- Top plate of a gripper's frame; it also carries the control panel.
- Datum: gripper axis, x toward the panel.
- Above: compact air cylinder, 113.5 mm square, with M10 threads on an 89 mm square, screwed from below.
- Its rod works a crosshead that starts 9 mm below the cylinder's face; section there 28 × 19 mm.
- Below: two upright 8 mm plates, inner faces 48 mm apart, and four 5 mm ribs reaching out to y = ±59.
- Panel foot: 60 × 94 mm, centred at x = 190.5, four M6 screws at ±22 and ±39 from its centre. Panel about 10 kg with its post, clamped at x = 218; it slopes outward from there, so its weight acts at about x = 260.
- Load: 2.0 kN cylinder thrust plus a 35 kg part.
- 40 per year.

Thrust and part together pull 2.3 kN through four M10 screws, under 0.6 kN each, so strength is easy; the plate has to be flat and hold the panel steady. I cut it from 10 mm S235.

The main field is 124 mm wide, which supports the cylinder and leaves the ribs' ends 3 mm for welding. One arm, 94 mm wide, runs forward to x = 220.5 and ends flush with the panel's foot. The panel's weight makes about 18 N m at the arm's root, only 11.5 MPa. Making arm and plate one piece saves a joint that the operator would feel as play.

A 46 mm centre hole clears the crosshead, whose diagonal is 34 mm. The outline and clearance holes are laser-cut, and the M6 threads are tapped after welding.

The model, in build123d:

```python
"""Yoke top. It reaches forward to carry the panel."""

from math import radians, tan
from build123d import *

GRIP_BOLTS = 89
YOKE_TOP_T = 10
YOKE_TOP_W = 124
PANEL_AT = (218, -87)
CLAMP = (56, 52, 17)
CLAMP_GAP = 0.5
PANEL_POST = (20, 56)
PANEL_POST_X = PANEL_AT[0] - CLAMP_GAP - CLAMP[2] - PANEL_POST[0] / 2
PANEL_FOOT, PANEL_FOOT_SCREW = (60, 94, 10), (22, 39)
CLEAR = {3: 3.4, 4: 4.5, 5: 5.5, 6: 6.6, 8: 9, 10: 11, 12: 13.5, 16: 18}
UP = (0, 0, 1)
SIDES = (1, -1)
ON_BASE = (Align.CENTER, Align.CENTER, Align.MIN)


def outline(*corners):
    """A flat outline through corners (x, y) or (x, y, radius)."""
    with BuildSketch(mode=Mode.PRIVATE) as sketch:
        points = [c[:2] for c in corners]
        area = sum(a[0] * b[1] - a[1] * b[0] for a, b in zip(points, points[1:] + points[:1]))
        Polygon(*(points if area > 0 else points[::-1]), align=None)
        for corner in corners:
            if len(corner) > 2:
                fillet(sketch.vertices().sort_by_distance(corner[:2])[0], corner[2])
    return sketch.sketch


def grid_of(x, y):
    return [(i * x, j * y) for i in SIDES for j in SIDES]


def at(point, axis=UP):
    return Plane(origin=point, z_dir=axis).location


def bore(points, way, diameter, depth, blind=False):
    """Holes from the points along the way; a blind one ends in the drill's point."""
    with Locations(*(at(p, way) for p in points)):
        Cylinder(diameter / 2, depth, align=ON_BASE, mode=Mode.SUBTRACT)
        if blind:
            with Locations((0, 0, depth)):
                Cone(diameter / 2, 0, diameter / 2 / tan(radians(59)), align=ON_BASE, mode=Mode.SUBTRACT)


def pierce(points, diameter, thickness):
    bore([(x, y, 0) for x, y in points], UP, diameter, thickness)


GRIP_SCREWS = grid_of(GRIP_BOLTS / 2, GRIP_BOLTS / 2)
PANEL_FOOT_SCREWS = grid_of(*PANEL_FOOT_SCREW)

w, arm, tip = YOKE_TOP_W / 2, PANEL_FOOT[1] / 2, PANEL_POST_X + PANEL_FOOT[0] / 2
with BuildPart() as p:
    extrude(outline((-w, -w, 2), (w, -w, 2), (w + 15, -arm, 10), (tip, -arm, 3), (tip, arm, 3), (w + 15, arm, 10), (w, w, 2), (-w, w, 2)), YOKE_TOP_T)
    pierce([(0, 0)], 46, YOKE_TOP_T)
    pierce(GRIP_SCREWS, CLEAR[10], YOKE_TOP_T)
    pierce([(PANEL_POST_X + x, y) for x, y in PANEL_FOOT_SCREWS], 6, YOKE_TOP_T)

result = p.part
```
